Each arm of a spraying drone folds level about an upright pivot. This is the hinge's fixed lower half.

Datum: midway between pivot and lock pin, at the arm axis's height; x outward.

- Frame corner: flat top at z = -44. An M8 bolt goes down at x = 4; two M6 at (-22.9, ±26.9) also hold the cap.
- Arm's tongue: z = ±15, y = ±39, back edge at x = -12 with 12 mm corners. From x = 20 outward the arm is round, 52 mm across.
- Pivot at (0, 27): M8 x 55 screw from above in a 12 mm bush, and a disc spring, 23 mm wide and 1.65 mm high, under the tongue.
- Lock pin at (0, -27): 10 mm, passing right through. Its 3.5 mm ball, centred at z = -32.1, catches under the base.
- A flat cap closes it at z = 15, located by the bush and a 4 mm dowel at (-24, -35.5).
- The arm stops when straight and at 105 degrees.
- A 12 mm bundle of leads passes along y = 0, in a rubber grip 38.6 mm wide that the base squeezes by 0.6 mm.
- Lift: 200 N at x = 526.
- 800 a year, outdoors.

The base holds the arm's 105 N m and sets where it stops, so floor, pin holes and stops must agree. I mill it from 6061 in two set-ups, and those features come from one of them.

The floor is 15 mm thick, its top 0.2 mm under the tongue. It takes the pivot screw's thread, seats for bush and disc spring, and the lock pin's hole of 10.03 mm. Two towers rise behind the tongue to the cap. The one on the lock's side stops the arm straight; its face stands 0.15 mm back, so the arm can swing slightly past and the pin finds its hole. The other has a slanted face for 105 degrees. The 38 mm channel between them passes the leads.

Below the floor a pedestal reaches down to the corner, with material only round the three bolts. Full lift tips the base about its inner edge at x = -29, and the M8 bolt holds it with 200 x 555 / 33 = 3.4 kN.

CAD program (build123d, mm):

```python
"""Hinge base. The tower on the lock's side stops the arm straight, the slant on the other stops it folded; leads pass between them."""

from math import cos, hypot, radians, sin, sqrt
from build123d import *

ARM_Z = 760
CLEAR = {3: 3.4, 4: 4.5, 6: 6.6, 8: 8.5}
LEAD_IN = 0.5
TOP_Z = 702
TOP_OVER = 14
HINGE_BOLT = 38
DOWEL_D = 4
DOWEL_HOLE = 6.5
DOWEL_FIT = 0.02
TIE_X = 4
FOLD = 105
PIN_Y = 27
EAR = 12
TONGUE = 30
HINGE_PLAY = 0.2
HINGE_BACK, HINGE_FRONT, HINGE_HALF, HINGE_BACK_R, FLOOR_T, CHANNEL = -32, 17, 41, 7, 15, 38
ROOF, FLOOR = TONGUE / 2, -TONGUE / 2 - HINGE_PLAY
HINGE_UNDER, PIN_SEAT = FLOOR - FLOOR_T, FLOOR - 4  # the pivot's bush stands in the floor
DISC_FITTED = 1.65
DISC_SEAT = 23.5
HINGE_FOOT = TOP_Z + TOP_OVER - ARM_Z
HINGE_BOLTS = [(TIE_X - HINGE_BOLT / sqrt(2), s * HINGE_BOLT / sqrt(2)) for s in (1, -1)]
TIE_SEAT, TIE_BORE, PEDESTAL_FILLET = -35, 14, 5.5
BUSH_OUTSIDE = 12
FLOOR_NOTCH = 32
CAP_DOWEL = (-24, -35.5)
LOCK_D = 10
LOCK_BORE = LOCK_D + 0.03
STOP_RELIEF = 0.15


def outline(points, plane=Plane.XY, radius=0):
    """A polygon on a plane, with rounded corners if a radius is given."""
    with BuildSketch(plane) as sketch:
        with BuildLine():
            Polyline(*points, close=True)
        make_face()
        if radius:
            fillet(sketch.vertices(), radius)
    return sketch.sketch


def holes(places, d, start, end):
    """Round holes along z."""
    with Locations(*[(x, y, (start + end) / 2) for x, y in places]):
        Cylinder(d / 2, abs(end - start), mode=Mode.SUBTRACT)


PIVOT, LOCK = (0, PIN_Y), (0, -PIN_Y)
DISC_Z = -TONGUE / 2 - DISC_FITTED


def hinge_plan():
    with BuildSketch() as plan:
        with Locations((HINGE_BACK, 0)):
            Rectangle(HINGE_FRONT - HINGE_BACK, 2 * HINGE_HALF, align=(Align.MIN, Align.CENTER))
        fillet(plan.vertices().group_by(Axis.X)[-1], EAR)
        fillet(plan.vertices().group_by(Axis.X)[0], HINGE_BACK_R)
    return plan.sketch


def hinge_pedestal():
    with BuildSketch() as plan:
        with Locations((TIE_X, 0)):
            Circle(TIE_BORE / 2 + 4)
        for x, y in HINGE_BOLTS:
            SlotCenterPoint(((x + TIE_X) / 2, y / 2), (x, y), 12)
        fillet([v for v in plan.vertices() if abs(hypot(v.X - TIE_X, v.Y) - TIE_BORE / 2 - 4) < 0.01 and abs(v.Y) > 0.1], PEDESTAL_FILLET)
    return plan.sketch


def on_stop(y):
    return (-EAR + (y - PIN_Y) * cos(radians(FOLD))) / sin(radians(FOLD)), y
clear = -EAR - 0.6
knee = PIN_Y + (EAR + clear * sin(radians(FOLD))) / cos(radians(FOLD))
with BuildPart() as base:
    extrude(hinge_plan().moved(Pos(0, 0, HINGE_UNDER)), ROOF - HINGE_UNDER)
    fork = [(HINGE_FRONT, HINGE_HALF), on_stop(HINGE_HALF), (clear, knee), (clear, CHANNEL / 2), (HINGE_BACK, CHANNEL / 2),
            (HINGE_BACK, -CHANNEL / 2), (-EAR - STOP_RELIEF, -CHANNEL / 2), (-EAR - STOP_RELIEF, -HINGE_HALF), (HINGE_FRONT, -HINGE_HALF)]
    extrude(outline(fork, Plane.XY.offset(FLOOR)), ROOF - FLOOR, dir=(0, 0, 1), mode=Mode.SUBTRACT)
    holes([(HINGE_BACK, 0)], FLOOR_NOTCH, HINGE_UNDER, FLOOR)
    extrude(hinge_pedestal().moved(Pos(0, 0, HINGE_FOOT)), HINGE_UNDER - HINGE_FOOT)
    holes(HINGE_BOLTS, CLEAR[6], HINGE_FOOT, ROOF)
    holes([(TIE_X, 0)], CLEAR[8], HINGE_FOOT, 0)
    holes([(TIE_X, 0)], TIE_BORE, TIE_SEAT, 0)
    holes([PIVOT], 8, HINGE_UNDER, FLOOR)
    holes([PIVOT], DISC_SEAT, DISC_Z, FLOOR)
    holes([PIVOT], BUSH_OUTSIDE, PIN_SEAT, FLOOR)
    holes([CAP_DOWEL], DOWEL_D - DOWEL_FIT, ROOF, ROOF - DOWEL_HOLE)
    with Locations((*LOCK, FLOOR)):
        CounterSinkHole(LOCK_BORE / 2, LOCK_BORE / 2 + LEAD_IN, FLOOR_T, counter_sink_angle=90)

result = base.part
```
